- This part turns a finger's push into the stroke of a breaker's link. A separate grip snaps on outside.
- Datum: a fixed 2 mm pivot pin and the breaker's middle plane. Angles count from straight out, upwards positive, at ON.
- The case's front leaves a round way 14.5 mm across, 10.8 mm wide (15.3 mm inside). The window's edges are stops, 1.5 mm outside the rays at 38° (ON) and -37° (OFF).
- Link: 1.4 mm wire at 5.4 mm and 118°, entering from one side to 2.2 mm from the middle.
- Return spring: pushes at 3.9 mm and 260°, 5.5 mm from the middle on the other side.
- Grip: slot 1.6 mm thick, to 14.7 mm from the pivot; a 0.3 mm lip at 10.3 mm; below it, a keyway 10.1 mm wide.
- A mark must show in each position.
- Load: 30 N at 16.3 mm.
- 400,000 a year, eight per board.

Pivot, link and spring all bear on this part, so it is moulded in glass-filled PBT, which keeps its holes in place.

- A drum of 14 x 10.5 mm fills the window behind the stem. Both sides are cored to a 1.5 mm web, with a hub, a rim and one spoke each, so that no lump sinks or warps.
- One spoke carries the link's 1.5 mm hole. The other carries a 1.6 mm peg, which stands 1 mm out of the drum to meet the spring's leg.
- The 3 mm stem stops on the window's edges. Beyond it, a tongue 10 mm wide has a 0.3 mm step for the grip's lip and a key that stops the grip sliding sideways.
- At that step only 1.3 mm of the tongue's thickness runs through, as the key ends there too. 30 N acts 6 mm further out: 180 / (10 x 1.3² / 6) = 64 MPa, against about 130 MPa at which the plastic breaks.
- Two flats, 0.22 mm deep, take the ON and OFF marks, where the case cannot rub them.

The part in build123d (millimetres):

```python
"""Breaker handle."""

from math import atan2, cos, degrees, radians, sin, tan
from build123d import *

DRAFT = 0.5
SEAT = 0.05  # play beside a part that lies in a moulded seat
ROOT_R, EDGE_R = 0.6, 0.5  # radius on the tongue's tip, and how far the tongue reaches into the stem
WALL = 1.5
PIN_D = 2
PIN_PLAY = 0.1
HANDLE_ON = 38
HANDLE_SWING = 75
DRUM_D = 14
DRUM_W = 10.5
STEM_T = 3
GRIP = [(9.3, -3.4, 0.6), (16.3, -4.6, 3), (16.3, 1.5, 2), (9.3, 1.5, 0.5)]  # along and across the stem
GRIP_SLOT_END = 14.7
GRIP_SLOT = (-0.9, 0.7)
GRIP_LIP_END, GRIP_LIP, GRIP_TONGUE_W = 10.3, 0.3, 10
DRUM_PADS, DRUM_PAD_D, DRUM_PAD_DEPTH = (-5, HANDLE_SWING + 5), 3.4, 0.22  # flats for the marks of on and off
CRANK_R, CRANK_ON = 5.4, 118  # 18 degrees past centre: it takes over 3 N to throw the handle off
LINK_D = 1.4
LINK_LEG = 4
HANDLE_SPRING_R = 2.5
HANDLE_SPRING_WIRE = 0.35
HANDLE_SPRING_WIND, HANDLE_SPRING_LEGS = 1830, (6, 4)  # degrees; fixed and moving leg
PEG_D = 1.6
SIDE = Plane.YZ  # sketches (y, z), runs along x


def turned(point, angle, about=(0, 0)):
    x, y, a = point[0] - about[0], point[1] - about[1], radians(angle)
    return (about[0] + x * cos(a) - y * sin(a), about[1] + x * sin(a) + y * cos(a), *point[2:])


def heading(a, b):
    return degrees(atan2(b[1] - a[1], b[0] - a[0]))


def span(size, middle=0):
    return (middle - size / 2, middle + size / 2)


def rect(x0, x1, y0, y1, r=0):
    return [(x0, y0, r), (x1, y0, r), (x1, y1, r), (x0, y1, r)]


def around(corners):
    points = [Vector(c[0], c[1]) for c in corners]
    return zip(points[-1:] + points[:-1], points, points[1:] + points[:1], [c[2] if len(c) > 2 else 0 for c in corners])


def rounded(before, corner, after, r):
    """Start, middle and end of the arc that rounds a corner."""
    if r <= 0:
        return [corner]
    a, b = (before - corner).normalized(), (after - corner).normalized()
    half = radians(a.get_angle(b)) / 2
    return [corner + a * (r / tan(half)), corner + (a + b).normalized() * (r / sin(half) - r), corner + b * (r / tan(half))]


def chain(stations):
    edges = []
    for here, there in zip(stations, stations[1:]):
        if len(here) == 3:
            edges.append(Edge.make_three_point_arc(*here))
        if (there[0] - here[-1]).length > 1e-6:
            edges.append(Edge.make_line(here[-1], there[0]))
    return Wire(edges)


def sketch(corners):
    stations = [rounded(*c) for c in around(corners)]
    return Face(chain(stations + stations[:1]))


def pad(outlines, start, end, draft=0, on=Plane.XY, mode=Mode.ADD):
    """Extrudes an outline, or a list of them; with draft it narrows from start to end."""
    plane, way = on.offset(start), on.z_dir * (1 if end > start else -1)
    faces = [plane * sketch(corners) for corners in (outlines if isinstance(outlines[0], list) else [outlines])]
    if not draft:
        extrude(faces, amount=abs(end - start), dir=way, mode=mode)
        return
    prisms = [extrude(face, amount=abs(end - start), dir=way, mode=Mode.PRIVATE).solid() for face in faces]
    add([p.draft([f for f in p.faces() if abs(f.normal_at().dot(way)) < 0.5], Plane(plane.origin, z_dir=way), draft) for p in prisms], mode=mode)


def boss(at, d, start, end, draft=0, on=Plane.XY, mode=Mode.ADD):
    """A round pad at a point, or at each of a list; with draft it narrows from start to end."""
    length, way, standing = abs(end - start), on.z_dir * (1 if end > start else -1), (Align.CENTER, Align.CENTER, Align.MIN)
    with Locations([Plane(on.from_local_coords((x, y, start)), x_dir=on.x_dir, z_dir=way) for x, y in (at if isinstance(at, list) else [at])]):
        if draft:
            Cone(d / 2, d / 2 - length * tan(radians(draft)), length, align=standing, mode=mode)
        else:
            Cylinder(d / 2, length, align=standing, mode=mode)


def bore(at, d, start, end, draft=0, on=Plane.XY):
    boss(at, d, start, end, draft, on, Mode.SUBTRACT)


def twin(feature, shape, wide, middle=0, draft=DRAFT, on=Plane.XY):
    """A pad, pocket, boss or bore that runs both ways from the parting. shape: its outlines, or its place and diameter."""
    for end in span(wide, middle):
        feature(*(shape if isinstance(shape, tuple) else [shape]), middle, end, draft, on)


PEG_R = HANDLE_SPRING_R + (HANDLE_SPRING_WIRE + PEG_D) / 2
DRUM_PEG = turned((PEG_R, HANDLE_SPRING_LEGS[1] - 1), 180 + HANDLE_SPRING_WIND)


def cored_drum(d, face, floor, angle, spoke=LINK_D + 2.4):
    """A ring-shaped recess in a drum's side, with a hub and a spoke at that angle."""
    bore((0, 0), d - 2 * WALL, face, floor, 1)
    boss((0, 0), PIN_D + 2 * WALL, floor, face, 1)
    pad([turned(c, angle) for c in rect(0, d / 2 - 0.8, *span(spoke))], floor, face, 1)


DRUM_SPOKES = {-1: (heading((0, 0), DRUM_PEG), PEG_D + 0.4), 1: (CRANK_ON, LINK_D + 2.4)}  # by side: angle and width


def drum_features(w0, w1, turn=0):
    """Crank hole, spring peg and the two round position pads of a handle's drum."""
    boss(turned(DRUM_PEG, turn), PEG_D, (w0 + w1) / 2, w0 - 1)
    bore(turned((CRANK_R, 0), CRANK_ON + turn), LINK_D + PIN_PLAY, w1, w1 - LINK_LEG)
    for angle in DRUM_PADS:
        bore((0, (w0 + w1) / 2), DRUM_PAD_D, DRUM_D / 2 - DRUM_PAD_DEPTH, DRUM_D, on=SIDE.rotated((0, 0, angle + turn)))


GRIP_ROOT = GRIP[0][0] - EDGE_R
GRIP_TONGUE = [(GRIP_ROOT, GRIP_SLOT[0]), *((GRIP_SLOT_END, a, ROOT_R) for a in GRIP_SLOT), (GRIP_LIP_END, GRIP_SLOT[1]), *((r, GRIP_SLOT[1] - GRIP_LIP) for r in (GRIP_LIP_END, GRIP_ROOT))]
GRIP_KEY = rect(GRIP_ROOT, GRIP_LIP_END, SEAT - STEM_T / 2, 0)

with BuildPart() as handle:
    twin(boss, ((0, 0), DRUM_D), DRUM_W)
    twin(pad, [turned(c, HANDLE_ON) for c in rect(0, GRIP[0][0], *span(STEM_T))], DRUM_W)
    for outline in (GRIP_TONGUE, GRIP_KEY):
        pad([turned(c, HANDLE_ON) for c in outline], *span(GRIP_TONGUE_W))
    for s, spoke in DRUM_SPOKES.items():
        cored_drum(DRUM_D, s * DRUM_W / 2, s * WALL / 2, *spoke)
    drum_features(*span(DRUM_W))
    bore((0, 0), PIN_D + PIN_PLAY, *span(DRUM_W))

result = handle.part
```
